A flat mica heater, 186 mm in diameter and 1 mm thick, lies in a round pocket under an aluminium plate. The pocket is 194 mm wide and 5 mm deep. This part presses the heater against the plate over as much of its area as the parts below allow, at up to 330 °C.

Positions from the pocket's centre:

- Ten spring-loaded screws press with 220 N each, through 14 mm washers. They pass in 6 mm sleeves at (±25, ±25) and on a 72 mm radius every 60° from 30°.
- These parts touch the plate itself and must be passed freely: a sensor at the centre, with a hexagon 11.5 mm across its corners; a cut-out at (50, 0), 16.2 mm round with ears 32 mm long in y; an earth terminal screwed at (0, 50), whose lead runs toward the centre.
- The heater's two lead posts, 4 mm thick, come down at (±8, -40), and the leads turn off sideways.

The plate heats and cools daily. Make 300 a year.

The sheet has to stay flat between its screws and move with the plate. A stainless steel one would grow about 0.15 mm less at the rim and scuff the mica at every heating. I use aluminium, 5052-H32.

It is 4 mm thick, which with the 1 mm heater fills the pocket to its rim. Stiffness goes with the cube of thickness, so it is 19 times stiffer than 1.5 mm sheet, and ten screws at 220 N press the heater with about 0.09 MPa.

The outline is a 186 mm disc like the heater, with 4 mm of room in the pocket all round. Holes of 7 mm pass the sleeves. Windows clear the rest: 16 mm round for the sensor, 22 x 36 for the cut-out, 15 x 40 for the earth terminal and its lead, and 28 x 12 for the heater's leads. They are kept small, since the sheet does not press there.

All cuts go straight through, so it is laser cut flat and tumbled to remove burrs that could cut mica.

The model, in CadQuery:

```python
"""Backing sheet."""

from math import cos, radians, sin
import cadquery as cq


def square(half):
    return [(x, y) for x in (-half, half) for y in (-half, half)]


def polar(radius, angles):
    return [(radius * cos(radians(a)), radius * sin(radians(a))) for a in angles]


HEATER_D = 186
BACKING_T = 4
CLAMPS, CLAMP_HOLE = square(25) + polar(72, range(30, 360, 60)), 7
EARTH_SCREW = (0, 50)
LEAD_Y = -40
CUTOUT_X = 50
SENSOR_WINDOW, CUTOUT_WINDOW, LEAD_WINDOW, EARTH_WINDOW = 16, (22, 36), (28, 12), (15, 40)
LUG_L = 12


def window(size, x, y):
    return (
        cq.Workplane("XY")
        .center(x, y)
        .rect(*size)
        .extrude(BACKING_T)
        .edges("|Z")
        .fillet(4)
    )


backing = (
    cq.Workplane("XY")
    .circle(HEATER_D / 2)
    .circle(SENSOR_WINDOW / 2)
    .pushPoints(CLAMPS)
    .circle(CLAMP_HOLE / 2)
    .extrude(BACKING_T)
    .cut(window(CUTOUT_WINDOW, CUTOUT_X, 0))
    .cut(window(EARTH_WINDOW, EARTH_SCREW[0], EARTH_SCREW[1] - LUG_L))  # the earth lug sits on the plate itself
    .cut(window(LEAD_WINDOW, 0, LEAD_Y))
)

result = backing
```
